- Rear housing of the 4:1 gearbox in a benchtop pump. It keeps the grease in and carries the motor's front end.
- Datum: motor axis; z = 0 at the gasket face, rising to the rear.
- Gear cover: spigot 67.97 mm across, entering 2.6 mm; four M4 × 12 countersunk screws through its 4 mm plate, on a 41 mm radius, 60° above and below horizontal.
- Motor: register 24.97 mm across, 2 mm high; four M4 holes, 8 mm deep, at x, y = ±17 mm. Pinion teeth stand 7 to 19 mm ahead of its face.
- Inside: a bearing boss reaching 32 mm from the axis; wheel teeth at z = 16.6 to 26.6 mm; a shaft end at 29.8 mm.
- Spigot and register together set the gears' 15 mm centres.
- Load: 2.2 kg motor, its middle 47.5 mm behind its face, unsupported during assembly.
- Free radius: 50 mm.
- 2,000 a year; one mould or die allowed.

The gears run true only if spigot and motor register share an axis, so this is one stiff cup with both fits bored in a single set-up. It is die-cast in A380, which forms cup and screw lugs together and spends the one die allowed.

At 35 mm long, it puts the pinion's teeth at z = 16 to 28 mm, covering the wheel's whole face. The 31 mm deep cavity clears the output shaft's end by 1.2 mm.

The recess is 68 mm and the register bore 25 mm. Each fit has 0.03 mm of play, so the axes can shift 0.03 mm in all. The 75 mm outside leaves a 3.5 mm rim for the gasket.

The 4 mm floor leaves an M4 × 10 motor screw with a 0.5 mm washer 5.5 mm of thread. The hanging motor gives 22 N × 47.5 mm = 1.0 N m, or about 15 N on each upper screw. Four lugs, 10 mm high, take the cover's screws. Walls have 1.5° of draft.

The model, in CadQuery:

```python
"""Gear case."""

import math
import cadquery as cq

CAST_WALL = 4
CAST_DRAFT = 2
SPIGOT_D = 68
SPIGOT_H = 3
CASE_D = 75
CASE_L = 35
LUG_D = 10
LUG_H = 10
LUG_R = 41
LUGS = [
    (LUG_R * math.cos(math.radians(a)), LUG_R * math.sin(math.radians(a)))
    for a in (60, 120, 240, 300)
]
PILOT_D = 25
MOTOR_SCREWS = [(x, y) for x in (-17, 17) for y in (-17, 17)]


def gear_case_casting():
    """About the motor axis; z = 0 is the mouth and +z the rear."""
    cavity = (
        cq.Workplane("XY")
        .circle((SPIGOT_D - 0.7) / 2)
        .extrude(CASE_L - CAST_WALL, taper=1.5)
        .faces(">Z")
        .edges()
        .fillet(1.5)
    )
    return (
        cq.Workplane("XY")
        .circle(CASE_D / 2)
        .extrude(CASE_L, taper=1.5)
        .pushPoints(LUGS)
        .circle(LUG_D / 2)
        .extrude(LUG_H, taper=CAST_DRAFT)
        .cut(cavity)
    )


spigot = cq.Workplane("XY").circle(SPIGOT_D / 2).extrude(SPIGOT_H)
pilot = cq.Workplane("XY").circle(PILOT_D / 2).extrude(CASE_L)

case = (
    gear_case_casting()
    .cut(spigot)
    .cut(pilot)
    .pushPoints(MOTOR_SCREWS)
    .circle(4.5 / 2)
    .cutThruAll()
    .pushPoints(LUGS)
    .circle(4 / 2)
    .cutThruAll()
)

result = case
```
